- Job: closes the rear bay of a blind drive, keeps the bead chain on its wheel and the wheel on its shaft. Users open it by hand to change wheels.
- Datum: wheel axis; depths from the bay floor.
- Bay: 38 wide, from 36.3 below the axis to 15.4 above, corners R5.5, 12 deep. Nothing may stand out beyond 12, where a bracket slides past.
- Top wall: two chain openings 10.5 wide, centred 10.25 either side.
- Floor, 2 thick: two slots 9.8 x 3.4, centred 13.6 either side, upper edges 32.4 below the axis. Behind them 3.5 is free, from 10.5 either side outward.
- Wheels: radius up to 14.5, outer face and shaft end at depth 9; hub 8.4 across there, on a 6 shaft.
- Chain: 4.5 beads on a 12 radius at depth 5, round the lower half, then straight up.
- Indoors; 50,000 a year.

The cover has to snap by hand and still hold the beads in, so I mould it in ABS with everything on one 1.8 mm plate. A U-shaped guide wall of radius 15.1 runs 0.85 mm outside the beads and reaches the bay floor, so a slack bead cannot climb out. A small ring stops 0.6 mm short of the wheel.

Two legs catch the upper edges of the floor slots with 0.8 mm barbs. At 1.5 mm thick and about 12.7 mm long they strain 1.5 × 1.5 × 0.8 / 12.7² = 1.1%, which ABS takes repeatedly. The barbs' backs slope, so a pull at the 10 mm nail notch frees them. Windows above the legs let the mould form the barbs without slides. Four ramped skids centre the plate before the barbs meet their slots. Two tongues close the chain openings behind the strands.

The part in FreeCAD (millimetres):

```python
"""Wheel cover.

y runs back from the drive's front face and z up from its underside: the wheel axis is at x = 0, z = 144.6, and the bay floor at y = 35.
"""

import math

import FreeCAD as App
import Part
from FreeCAD import Vector

WIDTH, DEPTH, HEIGHT, CORNER = 42, 47, 162, 7.5
WALL = 2
THIN_WALL = 1.8
RIB_DRAFT = 0.6
BACK_INNER = DEPTH - THIN_WALL
SLIP = 0.15  # a side, between mouldings
AXLE = (0, HEIGHT - 17.4)
BAY_BOTTOM, BAY_FLOOR = HEIGHT - 53.7, 35
BAY_FRONT = BAY_FLOOR - WALL
SLOT_HEIGHT = 3.4
SLOT_BOTTOM = BAY_BOTTOM + 0.5
DIVIDER, CHAIN_GATE = 10, 10.5
GATE_XS = [side * (DIVIDER + CHAIN_GATE) / 2 for side in (-1, 1)]
GUIDE_RADIUS, GUIDE_WALL, GUIDE_ARM = 15.1, 1.4, 7
SLOT_TOP = SLOT_BOTTOM + SLOT_HEIGHT
LEG_XS, LEG_WIDTH, LEG_ROOT, LEG_TIP = (-14.6, 14.6), 6.4, SLOT_TOP - 0.15, BAY_FRONT - 2.8
BARB, BARB_CREST, NAIL_NOTCH = 0.8, BAY_FRONT - 0.9, (10, 1.5)
SKID_XS, SIDE_SKID_Z, SKID_WIDTH, SKID_HEIGHT, SKID_LAND, SKID_REACH, SKID_LEAD = (-8, 8), 122, 1.2, 3, 4, 6.5, 1.2
WHEEL_BACK = 44
WHEEL_HUB = 8.4
SKIRT_HALF = WIDTH / 2 - WALL
SHAFT = 6


def span(x0, x1, z0, z1, y, radius=0):
    """A rectangular wire between its edges, at depth y."""
    if not radius:
        return Part.makePolygon([Vector(x0, y, z0), Vector(x1, y, z0), Vector(x1, y, z1), Vector(x0, y, z1), Vector(x0, y, z0)])
    r = radius
    k = r * (1 - math.sqrt(0.5))  # from a corner's edges to the middle of its arc
    points = [Vector(x, y, z) for x, z in (
        (x0 + r, z0), (x1 - r, z0), (x1 - k, z0 + k),
        (x1, z0 + r), (x1, z1 - r), (x1 - k, z1 - k),
        (x1 - r, z1), (x0 + r, z1), (x0 + k, z1 - k),
        (x0, z1 - r), (x0, z0 + r), (x0 + k, z0 + k))]
    edges = []
    for i in (0, 3, 6, 9):
        edges.append(Part.LineSegment(points[i], points[i + 1]).toShape())
        edges.append(Part.Arc(points[i + 1], points[i + 2], points[(i + 3) % 12]).toShape())
    return Part.Wire(edges)


def to_front(wire, amount):
    """The wire's face, extruded to the front."""
    return Part.Face(wire).extrude(Vector(0, -amount, 0))


def draft_block(x, z, width, height, y, amount, radius=0):
    """A block centred on x and z that narrows by the rib draft from depth y to the front."""
    inset = amount * math.tan(math.radians(RIB_DRAFT))
    wires = []
    for d, depth in ((0, y), (inset, y - amount)):
        wires.append(span(x - width / 2 + d, x + width / 2 - d, z - height / 2 + d, z + height / 2 - d,
                          depth, radius - d if radius else 0))
    return Part.makeLoft(wires, True, True)


def side_profile(points, half_width):
    """A solid from (y, z) points, extruded to both sides of x = 0."""
    corners = [Vector(-half_width, y, z) for y, z in points]
    return Part.Face(Part.makePolygon(corners + corners[:1])).extrude(Vector(2 * half_width, 0, 0))


def snap_legs():
    """The wheel cover's legs. Their barbs catch at the slots' upper edges, so that they also hold the cover's top shut, and let go under a pull."""
    legs = side_profile([(BACK_INNER, LEG_ROOT), (BAY_FRONT, SLOT_TOP), (BAY_FRONT - 0.5, SLOT_TOP + BARB), (BARB_CREST, SLOT_TOP + BARB),
                         (LEG_TIP, SLOT_TOP - 0.3), (LEG_TIP, LEG_ROOT - 1), (BACK_INNER, LEG_ROOT - 1.5)], WIDTH / 2)
    return [legs.common(draft_block(x, LEG_ROOT, LEG_WIDTH, 10, BACK_INNER, BACK_INNER - LEG_TIP, 1)) for x in LEG_XS]


def barb_windows(y):
    """The mould reaches through the cover above each leg to form its barb."""
    return [to_front(span(x - LEG_WIDTH / 2, x + LEG_WIDTH / 2, LEG_ROOT, SLOT_TOP + BARB + 0.3, y), THIN_WALL) for x in LEG_XS]


def skid():
    """A ramped rib that slides on a wall of the bay at z = 0, and centres the wheel cover before its barbs meet their slots."""
    rib = side_profile([(DEPTH, 0), (DEPTH, SKID_HEIGHT), (BACK_INNER, SKID_HEIGHT), (BACK_INNER - SKID_REACH, SKID_HEIGHT - 0.5),
                        (BACK_INNER - SKID_REACH, SKID_LEAD), (BACK_INNER - SKID_LAND, 0.06), (BACK_INNER, 0)], SKID_WIDTH)
    return rib.common(draft_block(0, 0, SKID_WIDTH + 0.1, 3 * SKID_HEIGHT, DEPTH, THIN_WALL + SKID_REACH))


def guide_outline(outer, inner, top, y):
    """A U around the axle, open at the top, at depth y."""
    x, z = AXLE

    def line(x0, z0, x1, z1):
        return Part.LineSegment(Vector(x0, y, z0), Vector(x1, y, z1)).toShape()

    def half_circle(start, radius):
        return Part.Arc(Vector(x + start, y, z), Vector(x, y, z - radius), Vector(x - start, y, z)).toShape()

    return Part.Wire([
        line(x - outer, top, x - outer, z),
        half_circle(-outer, outer),
        line(x + outer, z, x + outer, top),
        line(x + outer, top, x + inner, top),
        line(x + inner, top, x + inner, z),
        half_circle(inner, inner),
        line(x - inner, z, x - inner, top),
        line(x - inner, top, x - outer, top),
    ])


inset = WALL + SLIP
plate = to_front(span(inset - WIDTH / 2, WIDTH / 2 - inset, inset, HEIGHT - inset, DEPTH, CORNER - inset), THIN_WALL)
plate = plate.cut(to_front(span(-WIDTH, WIDTH, 0, BAY_BOTTOM + SLIP, DEPTH), THIN_WALL))
# tongues that close the gates behind the strands
tongues = [to_front(span(x - CHAIN_GATE / 2 + SLIP, x + CHAIN_GATE / 2 - SLIP, HEIGHT - CORNER, HEIGHT - 1.2, DEPTH, 0.5), THIN_WALL)
           for x in GATE_XS]
plate = plate.multiFuse(tongues).removeSplitter()
notch = to_front(span(-NAIL_NOTCH[0] / 2, NAIL_NOTCH[0] / 2, BAY_BOTTOM - NAIL_NOTCH[1], BAY_BOTTOM + NAIL_NOTCH[1], DEPTH, 1), THIN_WALL)
plate = plate.cut(notch)
for window in barb_windows(DEPTH):
    plate = plate.cut(window)

# guide wall that keeps the beads seated
draft = (BACK_INNER - BAY_FLOOR) * math.tan(math.radians(RIB_DRAFT))
guide = Part.makeLoft([
    guide_outline(GUIDE_RADIUS + GUIDE_WALL, GUIDE_RADIUS, AXLE[1] + GUIDE_ARM, BACK_INNER),
    guide_outline(GUIDE_RADIUS + GUIDE_WALL - draft, GUIDE_RADIUS + draft, AXLE[1] + GUIDE_ARM - draft, BAY_FLOOR),
], True, True)

# ring that keeps the wheel on its shaft
ring_height = BACK_INNER - WHEEL_BACK - 0.6
ring_base = Vector(AXLE[0], BACK_INNER, AXLE[1])
ring = Part.makeCylinder(WHEEL_HUB / 2, ring_height, ring_base, Vector(0, -1, 0))
ring = ring.cut(Part.makeCylinder(SHAFT / 2 + 0.2, ring_height, ring_base, Vector(0, -1, 0)))

skids = []
for x in SKID_XS:  # the legs brace against these two
    skids.append(skid().translated(Vector(x, 0, BAY_BOTTOM + 0.05)))
for side in (-1, 1):
    place = App.Placement(Vector(side * (SKIRT_HALF - SLIP), 0, SIDE_SKID_Z), App.Rotation(Vector(0, 1, 0), -90 * side))
    skids.append(skid().transformed(place.toMatrix()))

result = plate.multiFuse([guide, ring] + snap_legs() + skids).removeSplitter()
Part.show(result)
```
